At each end of a magnet rotor we need a ring that closes off the magnets, gives the rotor's glass-fibre band an edge to grip, and offers places to add balancing weight.

It sits on a shaft seat of 13.97 mm, beside a steel yoke with ten magnets on it, whose crowns reach radius 13.8 mm. The band is 27.6 mm inside and laps 2 mm over the ring. Along the shaft there are 3 mm for it, up to a collar at one end of the rotor.

The rotor turns at 7,000 rpm in a bore of 29 mm, and low inertia matters. The ring must not lead the magnets' field round their ends. It carries no torque. Each motor takes two, so 6,000 a year.

Steel here would short the field from magnet to magnet, so the ring must be non-magnetic. Brass C360 is, and it turns fast from bar, which suits a plain ring at this volume.

The outside is 27.56 mm, nearly level with the magnets' crowns, which leaves 0.02 mm all round for the glue under the band. The bore is 14 mm, reamed, which leaves 0.03 mm on the shaft for retaining compound. With no torque to carry, the bond is enough and no keyway is needed. Thickness is 3 mm: the band laps 2 mm, and 1 mm stays clear.

For balancing, eleven 3 mm holes go through at radius 9.7 mm, 30° apart, and the twelfth place stays solid. Putty pressed into them adds weight where it is wanted, so that nobody has to drill a finished rotor beside its magnets. The holes end at radius 11.2 mm, just short of the magnets, which start at 11.3 mm, and they clear the 16 mm collar. At least 0.9 mm of brass stays on either side of each hole, even at the chamfers. Rim and bore have 0.3 mm chamfers.

The solid place is there for the keyway through the rotor's yokes. That is 50 mm long and its key only 36 mm, which leaves about 0.5 g missing at radius 7.7 mm, or 4 g mm. Six 2 mm holes at radius 10.5 mm would be too small for that: putty of 2 g/cm³ gives 0.2 g mm a hole, 0.4 g mm from three neighbours, and so 0.8 g mm from both rings. Twelve 4 mm holes there would hold enough, about 6 g mm from both rings, but would open onto the magnets' ends.

The brass that stays in the solid place weighs 0.18 g, or 1.75 g mm, so both rings make up 3.5 g mm of the 4. Putty gives 0.4 g mm a hole. Even toward the keyway, where a hole is missing, the four nearest give 1.1 g mm, and both rings 2.2 g mm, for the 0.5 g mm that is left and the rotor's other errors. Each ring must be glued on with its solid place in line with the keyway, which is in view as the ring goes on.

The model, in CadQuery:

```python
"""End ring. Flanks the magnets; its holes take balancing putty."""

from math import cos, radians, sin
import cadquery as cq

EDGE = 0.3
CORE_D = 14
ROTOR_D = 28
BAND_T = 0.2
END_RING_T = 3
BALANCE_D, BALANCE_R, BALANCE_PLACES = 3, 9.7, 12


def polar(r, angle):
    return (r * cos(radians(angle)), r * sin(radians(angle)))


def circle_of(r, count, first=0):
    return [polar(r, first + 360 * k / count) for k in range(count)]


END_RING_D = ROTOR_D - 2 * BAND_T - 0.04
BALANCE_SPOTS = circle_of(BALANCE_R, BALANCE_PLACES, 90)[1:]  # the place at +y stays solid, and goes to the yokes' keyway

ring = (
    cq.Workplane("XY")
    .circle(END_RING_D / 2)
    .circle(CORE_D / 2)
    .extrude(END_RING_T)
    .edges("%CIRCLE")
    .chamfer(EDGE)
)

# Plain holes along z
balance_holes = (
    cq.Workplane("XY")
    .pushPoints(BALANCE_SPOTS)
    .circle(BALANCE_D / 2)
    .extrude(END_RING_T)
)

result = ring.cut(balance_holes)
```
